Hand snips need something to hold them shut in a damp apron pocket. Please design the piece that does it, for 200,000 tools a year at very low cost.

When shut, the two soft-skinned grips lie side by side. Take the back of the right grip as datum. The back of the left one is 43 mm away. Both backs are round, with a 6.8 mm radius, and stay nearly straight for 10 mm either way along the grip.

A return spring pushes the grips apart with 9 N at this spot. The piece stays on the right grip for good, held by one 3 mm rivet through the grip's back, with a 6 mm head. The user slips it off the left grip with one hand and folds it back out of the way, many times a day. It mustn't scratch the grips.

A soft loop round both grips needs no catch and no hinge. Leather bends back on itself, grips the skin and doesn't mark it.

It is a strip 1 mm thick and 11.5 mm wide, cut and punched on a steel-rule die and wrapped over a form. Inside, the loop is 43.1 mm long with 6.8 mm end radii, so it lies snug on both backs.

The two ends overlap at the right grip, and each runs 60° past the rivet. That leaves about 6 mm of leather between hole and end, so the rivet closes the loop and anchors it in one go. The 3.2 mm hole leaves just over 4 mm on each side. Even if one run took the full 9 N, the leather beside the hole would see only 9 / 8.3 = 1.1 MPa.

The part in FreeCAD (millimetres):

```python
"""Strap."""

import math

import FreeCAD as App
import Part
from FreeCAD import Vector

RIVET_HOLE = 3.2
STRAP_W = 11.5
STRAP_T = 1
STRAP_R = 6.8
STRAP_SPAN = 29.5
STRAP_LAP, LAP_GAP = 60, 0.02  # each end runs on past the rivet by so many degrees
STRAP_RISE = math.degrees(math.asin((STRAP_T + LAP_GAP) / STRAP_SPAN))  # the upper run climbs onto the lap


def strap_arc(x, radius, *angles):
    return [
        Vector(
            x + radius * math.cos(math.radians(angle)),
            -STRAP_W / 2,
            radius * math.sin(math.radians(angle)),
        )
        for angle in angles
    ]


def strap_line(radius):
    """One face of the strip: from the inner end of the lap, round both grips, to its outer end."""
    inner = strap_arc(-STRAP_R, radius, STRAP_LAP, 0, -90)
    bight = strap_arc(-STRAP_R - STRAP_SPAN, radius, -90, 180, 90 + STRAP_RISE)
    outer = strap_arc(-STRAP_R, radius + STRAP_T + LAP_GAP, 90 + STRAP_RISE, 0, -STRAP_LAP)
    return inner + bight + outer


# out along one face and back along the other, three points to each arc
points = strap_line(STRAP_R) + strap_line(STRAP_R + STRAP_T)[::-1]
edges = []
for i in range(0, len(points), 3):
    edges.append(Part.Arc(points[i], points[i + 1], points[i + 2]).toShape())
    edges.append(Part.LineSegment(points[i + 2], points[(i + 3) % len(points)]).toShape())
strap = Part.Face(Part.Wire(edges)).extrude(Vector(0, STRAP_W, 0))

rivet_hole = Part.makeCylinder(RIVET_HOLE / 2, 6 * STRAP_T, Vector(-3 * STRAP_T, 0, 0), Vector(1, 0, 0))

result = strap.cut(rivet_hole)
Part.show(result)
```
